- One of a pair of links that carry a robot's leg, from hip to ankle. An air cylinder pushes the pair at its middle.
- Datum: hip pin, with x toward the ankle pin at 210 mm.
- Hip and ankle pins: 10 mm, in flanged bushes 12 mm outside and 7 mm long with a 1 mm flange.
- Middle: a cross pin with a 12 mm seat, pressed in at x = 105.
- A yoke between the two links keeps them from twisting. It has an 8 mm dowel at x = 148 and an M6 thread at x = 133, both on the link's centre line.
- A coupler strap turns on the middle pin 1.2 mm outside the link. It sweeps over the screw and close past the dowel.
- Loads on each link: about 2,500 N along it, and up to 570 N across it at the middle.
- With the body sideways on a wall, the pair also carries 75 N m of twist. The middle planes of the two links are 108 mm apart.
- Eight a year: two legs, one link on each side.

The middle hole is the weak section. For a strap 28 mm wide and 6 mm thick, 570 N at mid-span gives 30 N m and 42 MPa there, and the 2,500 N adds 26 MPa. The twist weighs more: 75 N m over 108 mm puts 690 N across each end of a link, and 105 mm away, at the middle hole, that gives 73 N m and 101 MPa. If all three peak together they make 169 MPa, about a third of the yield of 7075. The 6 mm also suits the bush, which fills the plate.

It is laser-cut with round ends of 14 mm radius, so 8 mm of metal surrounds each end seat, and then faced to thickness. The three 12 mm pivot seats and the 8 mm dowel hole are reamed in one set-up. Their spacing has to match the other links, or the leg binds.

Nothing may stand out under the coupler, with 1.2 mm of gap. The M6 screw is therefore countersunk, about 3.4 mm into the 6 mm plate, and the dowel hole goes right through so that the dowel can end flush. The dowel takes the shear; the screw only clamps.

CAD program (FreeCAD, mm):

```python
"""Inner link. An outer link with a dowel and a screw for the yoke, both flush under the coupler."""

import FreeCAD as App
import Part
from FreeCAD import Vector

LEAD_IN = 0.5
CLEARANCE = {3: 3.4, 4: 4.5, 5: 5.5, 6: 6.6, 8: 9, 10: 11}
SUNK_HEAD = 2.24  # ISO 10642, times the thread
LINK_L = 210
LINK_W = 28
LINK_T = 6
SEAT_D = 12
YOKE_SCREW_X = 28
YOKE_DOWEL_X = 43
YOKE_DOWEL = 8


def lead_in(d, mouth, inward):
    """A chamfer on the mouth of a hole."""
    return Part.makeCone(d / 2 + LEAD_IN, d / 2, LEAD_IN, mouth, inward)


def reamed_through(shape, d, spots, thickness):
    for x, y in spots:
        shape = shape.cut(Part.makeCylinder(d / 2, thickness, Vector(x, y, 0)))
        shape = shape.cut(lead_in(d, Vector(x, y, thickness), Vector(0, 0, -1)))
        shape = shape.cut(lead_in(d, Vector(x, y, 0), Vector(0, 0, 1)))
    return shape


def strap_blank(length, width):
    r = width / 2
    outline = Part.Wire([
        Part.LineSegment(Vector(0, -r, 0), Vector(length, -r, 0)).toShape(),
        Part.Arc(Vector(length, -r, 0), Vector(length + r, 0, 0), Vector(length, r, 0)).toShape(),
        Part.LineSegment(Vector(length, r, 0), Vector(0, r, 0)).toShape(),
        Part.Arc(Vector(0, r, 0), Vector(-r, 0, 0), Vector(0, -r, 0)).toShape(),
    ])
    return Part.Face(outline)


LINK_HOLES = [(k * LINK_L / 2, 0) for k in range(3)]


def make_outer_link():
    link = strap_blank(LINK_L, LINK_W).extrude(Vector(0, 0, LINK_T))
    return reamed_through(link, SEAT_D, LINK_HOLES, LINK_T)


link = make_outer_link()
link = reamed_through(link, YOKE_DOWEL, [(LINK_L / 2 + YOKE_DOWEL_X, 0)], LINK_T)

screw_x = LINK_L / 2 + YOKE_SCREW_X
screw_r = CLEARANCE[6] / 2
head_r = SUNK_HEAD * 6 / 2
sink = head_r - screw_r  # 90 degree countersink
link = link.cut(Part.makeCylinder(screw_r, LINK_T, Vector(screw_x, 0, 0)))
link = link.cut(Part.makeCone(screw_r, head_r, sink, Vector(screw_x, 0, LINK_T - sink)))

result = link
Part.show(result)
```
